- One of two side walls of a box column that carries a long arm reaching forward.
- Datum: the front plate's outer face, at the top of the foot plate; y to the rear, z up.
- Front plate: y = 0 to 12. Back plate: y = 438 to 450. Both are 326 wide, 1,355 tall and stand between the side walls.
- Foot plate: y = -140 to 490. A cap 450 deep lies on top at z = 1,355. An inner web sits at z = 990, level with the arm's underside.
- The arm meets the front plate between z = 990 and 1,335. It stands between the side walls, 320 wide at its top and about 130 at its underside. Seen from the front, its right side is upright, about 3 mm from the wall; its left side slopes, and comes that near to the wall only at the top.
- Load: 10 kN m tipping the column forward, plus 500 N of cutting force at the arm's far end. Stiffness matters more than strength.
- 40 a year.

For a tall box at 40 walls a year, plate welded at the corners beats a casting. I cut the wall from 12 mm S235.

It runs from y = -10 to 460, so it stands 10 mm proud of the front and back plates. That gives each long corner a ledge for a plain fillet weld, without bevelling. Beside the arm's upright right side only 3 mm of the front plate is free, and a fillet there would keep the arm from seating. On the left, where the arm slopes, this is so only near its top. Up to z = 1,335 the front corners are therefore welded on the inside, the right one from z = 990 and the left one from z = 1,300, before the back plate and the cap go on. The two walls alone, 470 deep, have 2 x 12 x 470² / 6 = 884,000 mm³, and 10 kN m stresses them by 11 MPa. The thickness is there for stiffness.

The arm tips the column forward, so the front of the foot works hardest. Below z = 260 the front edge slopes out to y = -130. This lengthens the weld on the foot from 470 to 590 mm and stays 10 mm inside the foot plate. The shape is symmetrical through its thickness, so one cut part serves left and right.

CAD program (CadQuery, mm):

```python
"""Column side, drawn lying flat from the brief's datum: x here is the brief's y, y is its z, and z runs through the wall's thickness."""

import cadquery as cq

BLOCK = {  # guide blocks by size of profile rail: height over the rail's seat, gap, width, length, steel length, hole square, thread depth
    25: (40, 5.5, 48, 84, 58, 35, 8),
    30: (45, 6, 60, 97.4, 70, 40, 10),
    35: (55, 7.5, 70, 112.4, 80, 50, 12),
}
SEAT_T = 19.5
BEAM_Z = 195  # underside of all beams
RAIL_BEAM = (200, 300, 10)
RAIL_BEAM_TOP = BEAM_Z + RAIL_BEAM[1]
X_RAIL_Z = RAIL_BEAM_TOP + SEAT_T
SADDLE = (920, 910, 30)
REBATE = 5  # depth of the milled seats under the saddle and the column's foot
SADDLE_Z = X_RAIL_Z + BLOCK[35][0] - REBATE
SADDLE_TOP = SADDLE_Z + SADDLE[2]
COLUMN_D = 450
COLUMN_TOP = 1985
WALL = 12
COLUMN_FOOT = (490, 630, 30)
COLUMN_PAD = (70, 10)
COLUMN_Z = SADDLE_TOP + COLUMN_PAD[1] - REBATE + COLUMN_FOOT[2]

COLUMN_H = COLUMN_TOP - COLUMN_Z

side = (
    cq.Workplane("XY")
    .polyline([(-130, 0), (COLUMN_D + 10, 0), (COLUMN_D + 10, COLUMN_H), (-10, COLUMN_H), (-10, 260), (-130, 20)])
    .close()
    .extrude(WALL)
)

result = side
```
